- Lower edge of a drone's side guard. One on each side, 240 a year; one shape for both is welcome.
- Datum: craft centre, x outward, y forward, mm.
- Eight posts stand on it, each with a 4.4 spigot 1.5 long and an M3 screw from below: (103.8, -202.4), (214.2, -186.8), (260, -86), (260, -37), (260, 50), (260, 99), (217.7, 197.6), (106.2, 194.7). The drone's arms hold the guard at the first, third, sixth and eighth; the other posts only tie this rail to the upper one.
- Corner bumpers rest on it along arcs of R115 about (145, -95) and R96 about (164, 118), from 6 inside to 8 outside each arc.
- Rod anchors sit below all posts but the third and sixth. Each has a 2 mm pin, 5.3 from the post's centre, at 137, 150, 178, 193, 227 and 238° from x, in post order.
- Knock: 175 N sideways, anywhere.
- Wet rock dust, -20 to +55 °C.

The posts and bumpers set a flat, hooked line, so this is a strip routed from 3 mm phenolic laminate. Both faces are plain, and the same piece turned over serves the other side.

The strip is 18 mm wide, 9 each side of the line, so the bumpers' feet rest fully on it. The longest gap between posts that the arms hold is about 195 mm, from the first to the third. A 175 N knock in its middle gives 175 × 195 / 4 = 8,500 N mm, if this rail takes it alone. Over a section modulus of 3 × 18² / 6 = 162 mm³ that is 53 MPa. The second post stands near that middle, and its two holes leave about 130 mm³, which makes it about 65 MPa; the laminate bears roughly 100.

Post holes are 4.5 mm, a close fit on the spigots, so the posts locate the rail and the screws only clamp. The six pin holes are 2.1 mm and set the direction of each rod. About 2 mm of laminate stays between each pin hole and its post hole.

The model, in FreeCAD:

```python
"""Lower rail."""

import math
import FreeCAD as App
import Part
from FreeCAD import Vector

RAIL_X, RAIL_W, RAIL_T = 260, 18, 3
REAR_R, FRONT_R = 115, 96
REAR_BOW, FRONT_BOW = (RAIL_X - REAR_R, -95), (RAIL_X - FRONT_R, 118)
REAR_END, REAR_CORNER, FRONT_CORNER, FRONT_END = -111, -53, 56, 127  # angles on the bows
SIDE_POSTS = {"C": -86, "D": -37, "E": 50, "F": 99}
RAIL_HOLE = 4.5
ANCHOR_PIN, ANCHOR_PIN_AT = (2, 1.8), 5.3  # the rod anchor's pin: diameter and length, and distance from the post's centre
ANCHOR_HEADING = {1: dict(A=134, B=138, D=181, E=185, G=214, H=216), -1: dict(A=137, B=150, D=178, E=193, G=227, H=238)}  # upper cage, lower cage


def polar(centre, radius, angle):
    return Vector(centre[0] + radius * math.cos(math.radians(angle)), centre[1] + radius * math.sin(math.radians(angle)), 0)


POSTS = {"A": polar(REAR_BOW, REAR_R, REAR_END), "B": polar(REAR_BOW, REAR_R, REAR_CORNER), **{k: Vector(RAIL_X, y, 0) for k, y in SIDE_POSTS.items()}, "G": polar(FRONT_BOW, FRONT_R, FRONT_CORNER), "H": polar(FRONT_BOW, FRONT_R, FRONT_END)}


def anchor_pin(post, cage):
    return polar(POSTS[post], ANCHOR_PIN_AT, ANCHOR_HEADING[cage][post])


def arc(centre, radius, start, end):
    return Part.Arc(*[polar(centre, radius, a) for a in (start, (start + end) / 2, end)]).toShape()


cage = -1
anchors = "ABDEGH"

half = RAIL_W / 2
outline = Part.Wire([
    arc(REAR_BOW, REAR_R + half, REAR_END, 0),
    Part.makeLine(Vector(RAIL_X + half, REAR_BOW[1], 0), Vector(RAIL_X + half, FRONT_BOW[1], 0)),
    arc(FRONT_BOW, FRONT_R + half, 0, FRONT_END),
    arc(POSTS["H"], half, FRONT_END, FRONT_END + 180),  # round front end
    arc(FRONT_BOW, FRONT_R - half, FRONT_END, 0),
    Part.makeLine(Vector(RAIL_X - half, FRONT_BOW[1], 0), Vector(RAIL_X - half, REAR_BOW[1], 0)),
    arc(REAR_BOW, REAR_R - half, 0, REAR_END),
    arc(POSTS["A"], half, REAR_END + 180, REAR_END + 360),  # round rear end
])
rail = Part.Face(outline).extrude(Vector(0, 0, RAIL_T))

holes = [Part.makeCylinder(RAIL_HOLE / 2, RAIL_T, p) for p in POSTS.values()]
holes += [Part.makeCylinder(ANCHOR_PIN[0] / 2 + 0.05, RAIL_T, anchor_pin(post, cage)) for post in anchors]

result = rail.cut(holes)
Part.show(result)
```
